Sand wears the lower front corners of our loader's bucket first. Each corner needs a replaceable guard on the inside of the side wall.

Datum: the cutting edge's front tip, underside; measure back and up. The cutting edge is 10 thick and runs 120 back. The side wall is 11 thick in all and starts in a nose of radius 16, centred 43 back and 16 up. From there its upper edge rises backward at about 39°. It has three 9 mm holes: 65 back, 35 up; 110 back, 36 up; 117 back, 79 up. M8 × 20 button-head screws go in from outside.

The guard must not stand above the wall's sloping edge or rest on the cutting edge. Crews change it on site with one key, and can't hold a nut inside a full bucket. 120 a year, left and right.

The guard is there to be worn away, so it is wear steel of 450 HB, 8 mm thick. It is laser-cut flat and painted.

With no nut allowed inside, the shoe itself is tapped M8 at all three holes. The screws pass 11 mm of wall and fill the full 8 mm of thread, with 1 mm over.

The outline is a rounded triangle, from 42 to 140 back and 18 to 101 up. Its long side follows the wall's slope and stays 2 to 3 mm inside it, so the wall's edge isn't overhung. Its underside is 8 above the cutting edge. At least 7 mm of steel is left round each thread.

Corner radii of 8 and 10 leave no sharp points in the sand's way. Flat, and tapped right through, the same piece turns over to serve the other side.

CAD program (FreeCAD, mm):

```python
"""Corner shoe. A wear plate inside each corner of the cutting edge.

Drawn in side view: x runs back and y up. The brief's datum, the underside of the cutting edge's front tip, is at (-987, 3).
"""

import math
import FreeCAD as App
import Part
from FreeCAD import Vector

SHOE_T = 8
SHOE_SCREWS = [(-922, 38), (-877, 39), (-870, 82)]


def polar(centre, r, angle):
    return Vector(centre[0] + r * math.cos(math.radians(angle)), centre[1] + r * math.sin(math.radians(angle)), 0)


def heading(a, b):
    return math.degrees(math.atan2(b[1] - a[1], b[0] - a[0]))


def tangent(a, b):
    """The direction from the centre of circle a (x, y, r) to where a taut line leaves it for circle b."""
    return heading(a, b) - 90 - math.degrees(math.asin((b[2] - a[2]) / math.dist(a[:2], b[:2])))


def wrap(*nodes):
    """The face inside a taut line that runs anticlockwise round circles (x, y, r)."""
    runs = [tangent(a, b) for a, b in zip(nodes, nodes[1:] + nodes[:1])]
    edges = []
    for k, node in enumerate(nodes):
        before, after, following = runs[k - 1], runs[k], nodes[(k + 1) % len(nodes)]
        turn = (after - before) % 360
        edges.append(Part.Arc(*[polar(node, node[2], before + turn * f) for f in (0, 0.5, 1)]).toShape())
        edges.append(Part.LineSegment(polar(node, node[2], after), polar(following, following[2], after)).toShape())
    return Part.Face(Part.Wire(edges))


def holes(d, *spots):
    """Round holes through the shoe, as cylinders to cut away."""
    return [Part.makeCylinder(d / 2, SHOE_T, Vector(x, y, 0)) for x, y in spots]


part = wrap((-935, 31, 10), (-855, 29, 8), (-857, 94, 10)).extrude(Vector(0, 0, SHOE_T))
part = part.cut(holes(8, *SHOE_SCREWS))

result = part
Part.show(result)
```
